Each pole of a 250 A circuit breaker needs a conductor from its line terminal to its fixed contact tip. x is from the pole's centre, y from the breaker's middle toward the line end, z from the panel.
- Terminal: M8 bolt at y 73, lugs 22 mm wide, contact face z 24, seat z 20; case ends at y 82.5
- Two M3 screws from behind at x ±7.5, y 63.5
- Tip: 8 x 8 x 2 mm, brazed on, centred at y 40, top face z 24
- The moving arm leaves the tip toward lower y; fault current must throw it off
- The arc must run toward higher y, into steel plates
- Well below the tip: floor z 3, y 26 to 55.7, 21.9 mm wide; an insulating hood takes 1.75 mm of it on each side of the conductor
- 250 A continuously, faults to 35 kA
- 300,000 a year

A straight strap to the tip would carry current the same way as the arm, and would not repel it. So this one drops to the floor of the well, passes under the tip and doubles back. Its upper limb then runs against the arm's current, close beneath it. The lower limb, which pulls the other way, lies 15 mm further down.

It is 4 mm ETP copper, bent in a progressive die and silver plated for the bolted joint. The hood leaves room for 18 mm of width: 250 / 72 = 3.5 A/mm². The pad widens to 22 mm under the lug. Beside its tapped holes 64 mm² remain. The 4 mm thickness gives each M3 screw more than seven turns of thread.

The 3.4 mm inside bend ends at y 35.4, so the tip, from 36 on, lies flat. Beyond the tip the strap runs on 4 mm, to lead the arc toward the plates.

The part in build123d (millimetres):

```python
"""Line strap."""

from math import atan2, copysign, cos, degrees, radians, sin, tan
from build123d import *

DRAFT = 1
SIDES = (-1, 1)
FLOOR = 3
TERMINAL_Y, PAD_W, PAD_END = 73, 22, 82
PAD_Z, STRAP_T, STRAP_W, STRAP_R = 20, 4, 18, 3.4
PAD_SCREWS = (15, 127)
PAD_TOP = PAD_Z + STRAP_T
TIP_Y = 40
TIP_Z = 24
TIP_T = 2
LOOP_Y, RUNNER_Y, DROP_Y = TIP_Y - 10, TIP_Y + 8, 53


def polar(start, length, angle):
    return (start[0] + length * cos(radians(angle)), start[1] + length * sin(radians(angle)))


def heading(start, end):
    return degrees(atan2(end[1] - start[1], end[0] - start[0]))


def outline(corners, radius=0):
    """A polygon; a corner's third number is its own radius."""
    with BuildSketch(mode=Mode.PRIVATE) as sketch:
        points = [c[:2] for c in corners]
        area = sum(a[0] * b[1] - a[1] * b[0] for a, b in zip(points, points[1:] + points[:1]))
        Polygon(*(points if area > 0 else points[::-1]), align=None)
        for x, y, r, *_ in [(*c, radius) for c in corners]:
            if r:
                fillet(sketch.vertices().sort_by_distance((x, y, 0))[0], r)
    return sketch.sketch


def symmetric(half):
    return half + [(-x, *rest) for x, *rest in reversed(half) if x]


def strip(points, thickness, radius):
    """The section of a bent strip, from its middle line and inside radius."""
    with BuildSketch(mode=Mode.PRIVATE) as sketch:
        with BuildLine(mode=Mode.PRIVATE) as middle:
            FilletPolyline(*points, radius=radius + thickness / 2)
        across = [polar(points[0], s * thickness / 2, heading(*points[:2]) + 90) for s in SIDES]
        add(Shell.sweep(Edge.make_line(*across), middle.wire()).faces())
    return sketch.sketch


def drafted(places, size, start, end, mode=Mode.SUBTRACT, radius=0.7, draft=DRAFT):
    """Pockets or ribs that narrow from the level start to the level end."""
    with BuildSketch(Plane.XY.offset(start), mode=Mode.PRIVATE) as sketch, Locations(*places):
        if radius:
            RectangleRounded(*size, radius + abs(end - start) * tan(radians(draft)))
        else:
            Rectangle(*size)
    taper(sketch.sketch, end - start, mode, draft)


def cored(places, diameter, start, end, mode=Mode.SUBTRACT, draft=DRAFT):
    """Round holes or bosses that narrow from the level start to the level end."""
    with BuildSketch(Plane.XY.offset(start), mode=Mode.PRIVATE) as sketch:
        with Locations(*places):
            Circle(diameter / 2)
    taper(sketch.sketch, end - start, mode, draft)


def taper(sketch, height, mode=Mode.ADD, angle=DRAFT):
    """Extrudes a level sketch up or down, with draft."""
    with BuildPart(mode=Mode.PRIVATE) as prisms:
        extrude(sketch, height, dir=(0, 0, 1))
    neutral = Plane.XY.offset(sketch.vertices()[0].Z)
    add([prism.draft(prism.faces().filter_by(lambda f: abs(f.normal_at().Z) < 0.5), neutral, copysign(angle, height))
         for prism in prisms.solids()] if angle else prisms.part, mode=mode)


def four(spacing, x=0):
    return [(x + i * spacing[0] / 2, j * spacing[1] / 2) for j in SIDES for i in SIDES]


def pair(x, *ys):
    return [(s * x, y) for s in SIDES for y in ys]


def terminal_pad(end):
    """Bolt hole, tapped fixing holes and corner notches of the pad at that end."""
    cored([(0, end * TERMINAL_Y)], 8.5, PAD_Z, PAD_TOP, draft=0)
    cored([p for p in four(PAD_SCREWS) if p[1] * end > 0], 3, PAD_Z, PAD_TOP, draft=0)
    drafted(pair(PAD_W / 2, end * PAD_END), (4, 4.4), PAD_Z, PAD_TOP, radius=0.8, draft=0)


pad, low, top = PAD_Z + STRAP_T / 2, FLOOR + STRAP_T / 2, TIP_Z - TIP_T - STRAP_T / 2
with BuildPart() as strap:
    with BuildSketch(Plane.YZ):  # doubles back under the tip; its end runs the arc to the splitters
        add(strip([(PAD_END, pad), (DROP_Y, pad), (DROP_Y, low), (LOOP_Y, low), (LOOP_Y, top), (RUNNER_Y, top)],
                  STRAP_T, STRAP_R))
    extrude(amount=PAD_W / 2, both=True)
    with BuildSketch():
        add(outline(symmetric([(STRAP_W / 2, 0), (STRAP_W / 2, 60), (PAD_W / 2, 61), (PAD_W / 2, PAD_END)])))
    extrude(amount=PAD_TOP, mode=Mode.INTERSECT)
    terminal_pad(1)

result = strap.part
```
